Design the plate that carries one track unit's wheels and gearmotor on the side of a 490 kg tracked machine; 600 are needed a year. With x forward and z up from the ground, it takes M16 axle ends at x -295, -30 and 235, z 100, and at (146, 229), a front axle that slides from x 462 to 511 at z 100, and, behind a 10 mm ring that takes its 80 mm spigot, a worm reducer at (5, 277) with four M8 screws on a 95 circle, set at 45 degrees, and a 32 mm shaft collar through its middle. Box-section cross members with 3 mm walls, open at their ends, meet its inboard face at (-240, 135) and (100, 135), both 60 mm wide and 40 mm high, and at (430, 140), 60 mm wide and 30 mm high; the ground pushes with up to 7.7 kN at the track's centre, 68 mm outboard of its outer face, the drive torque peaks at 190 N m, and the track's lower run passes beneath, its inner face at z 30, in mud.

Because the ground force acts outboard, it bends this plate out of its plane around the three cross members' ends. That calls for thickness and yield strength, so it is 8 mm S355, laser-cut flat and welded to the tubes.

The outline runs from x -315 to 528 and rises to a rounded peak around the reducer. Its lower edge at z 65 stays 35 mm above the track's inner face.

Axle holes are 16.5 mm. The front one is a slot with 49 mm between its end centres, so the axle can go back to fit the track and forward to tighten it. The reducer's four 9 mm holes share the peak torque at 190 / (4 × 0.0475) = 1,000 N each, and a 40 mm hole clears the collar.

Three 12 mm holes let water out of the tubes. The two in the 40 mm high tubes lie 11 mm below centre, at z 124, so that their lower edges are level with the tubes' floors, 17 mm below centre; only 6 mm below centre, they would keep 5 mm of water in. The one in the 30 mm high tube lies 5 mm below centre and leaves 1 mm. One laser program cuts everything, and the same plate serves both sides.

The part in FreeCAD (millimetres):

```python
"""Inner track plate, drawn flat in side view: x is forward, y is the height above the ground, and the thickness is centred on z = 0."""

import FreeCAD as App
import Part
from FreeCAD import Vector
from math import cos, radians, sin, tan

AXLE_X, AXLE_Z = (-295, -30, 235, 495), 100
SPROCKET, CARRIER = (5, 277), (146, 229)
INNER_T = 8
TRACK_PLATE = [(-315, 65), (528, 65), (528, 140), (0, 343, 58), (-315, 152)]
AXLE_HOLE, AXLE_SLOT_X = 16.5, (462, 511)  # 1.4 % of the track's length to take up
REDUCER_PCD = 95
CROSS_TUBE_X = (-240, 100)
CROSS_TUBE_Z = 135
FRONT_CROSS_AT = (430, 140)
CLEAR = {4: 4.5, 5: 5.5, 6: 6.6, 8: 9, 10: 11, 12: 12.5, 16: 16.5}


def toward(point, angle, length):
    return (point[0] + length * cos(radians(angle)), point[1] + length * sin(radians(angle)))


def circle_of_four(pcd, centre=(0, 0)):
    return [toward(centre, 45 + 90 * k, pcd / 2) for k in range(4)]


def rounded_edges(points):
    """Lines through corners (x, y) or (x, y, radius)."""
    count, stops = len(points), []
    for k, (x, y, *radius) in enumerate(points):
        corner = Vector(x, y, 0)
        if not radius:
            stops.append((corner,))
            continue
        back, ahead = ((Vector(*points[i % count][:2], 0) - corner).normalize() for i in (k - 1, k + 1))
        half = back.getAngle(ahead) / 2
        run, rise = radius[0] / tan(half), radius[0] / sin(half) - radius[0]
        stops.append((corner + back * run, corner + (back + ahead).normalize() * rise, corner + ahead * run))
    edges = []
    for k, stop in enumerate(stops):
        if len(stop) == 3:
            edges.append(Part.Arc(*stop).toShape())
        edges.append(Part.LineSegment(stop[-1], stops[(k + 1) % count][0]).toShape())
    return edges


def plate(edges):
    return Part.Face(Part.Wire(edges)).extrude(Vector(0, 0, INNER_T))


def holes(points, d):
    return [Part.makeCylinder(d / 2, INNER_T, Vector(x, y, 0)) for x, y in points]


def slot(a, b, width):
    a, b = Vector(*a, 0), Vector(*b, 0)
    along = (b - a).normalize() * (width / 2)
    side = Vector(-along.y, along.x, 0)
    return plate([
        Part.LineSegment(a - side, b - side).toShape(),
        Part.Arc(b - side, b + along, b + side).toShape(),
        Part.LineSegment(b + side, a + side).toShape(),
        Part.Arc(a + side, a - along, a - side).toShape(),
    ])


cuts = holes([(x, AXLE_Z) for x in AXLE_X[:3]] + [CARRIER], AXLE_HOLE)
cuts.append(slot((AXLE_SLOT_X[0], AXLE_Z), (AXLE_SLOT_X[1], AXLE_Z), AXLE_HOLE))
cuts += holes([SPROCKET], 40)
cuts += holes(circle_of_four(REDUCER_PCD, SPROCKET), CLEAR[8])
cuts += holes([(x, CROSS_TUBE_Z - 11) for x in CROSS_TUBE_X] + [(FRONT_CROSS_AT[0], FRONT_CROSS_AT[1] - 5)], 12)  # the cross tubes drain here

result = plate(rounded_edges(TRACK_PLATE)).cut(cuts).translated(Vector(0, 0, -INNER_T / 2))
Part.show(result)
```
